Six razors cut film over a grooved roller, and one bar across the machine carries them and swings them clear by hand through 45°. It turns in two bushes, 30 mm in bore and 30 mm long, set flush with the inner faces of walls 1,500 mm apart; a lever plate 10 mm thick, bored 35.1 mm, sits on it against the left wall, and the razors' clamps, also bored 35.1 mm, must slide to any place across 1,300 mm of film. A razor has 0.55 mm of room on each side in its groove and 1 mm under its point, the clamps weigh little, the hall is dry, and 60 bars are needed a year.

What matters here is that the razors stay inside their grooves, sideways and in depth. Bright S355 bar of 35 mm already fits the clamps, so only its ends are turned.

Its own weight is 74 N/m. Over 1.5 m it sags by 5 × 0.074 × 1,500⁴ / (384 × 210,000 × 73,700) = 0.32 mm, which leaves most of the 1 mm under the points.

The journals are 29.94 mm across, for 0.06 mm of play, and run the full length of the bushes. The shoulders beside them stand 0.2 mm off each wall. With the lever plate against the left wall, the bar can shift by only 0.2 mm, well within the 0.55 mm beside a razor.

The lever plate is welded on, so it can't slip round the bar. Hard chrome follows, to keep the surface smooth and free of rust where the clamps slide.

The part in build123d (millimetres):

```python
"""Razor bar."""

from build123d import *

play = 0.06
end_play = 0.2
wall_in = 750
axle_d = 35
journal_d = 30
bush_length = 30


def outline(*corners):
    """A polygon of corners (u, v) or (u, v, radius)."""
    with BuildSketch() as sketch:
        Polygon(*[c[:2] for c in corners], align=None)
        for u, v, r in [c for c in corners if len(c) == 3]:
            fillet(sketch.vertices().sort_by_distance((u, v, 0))[0], r)
    return sketch.sketch


def turned(start, *steps, bore=0, edge=0.5, lead=0):
    """The half section of a round piece along z: steps (diameter, up to z) from start; the bore is a diameter or such steps.
    edge and lead are the chamfers at both ends of the outside and of the bore."""
    def stairs(rows, cut):
        points = [p for (d, z1), z0 in zip(rows, [start] + [z for _, z in rows]) for p in ((d / 2, z0), (d / 2, z1))]
        (r0, z0), (r1, z1) = points[0], points[-1]
        return [(r0 - cut, z0), (r0, z0 + abs(cut)), *points[1:-1], (r1, z1 - abs(cut)), (r1 - cut, z1)] if cut else points
    return Plane.XZ * outline(*stairs(steps, edge), *stairs(bore if isinstance(bore, list) else [(bore, steps[-1][1])], -lead)[::-1])


with BuildPart() as part:
    revolve(turned(-wall_in - bush_length, (journal_d - play, end_play - wall_in), (axle_d, wall_in - end_play),
                   (journal_d - play, wall_in + bush_length), edge=1), Axis.Z)

result = part.part
```
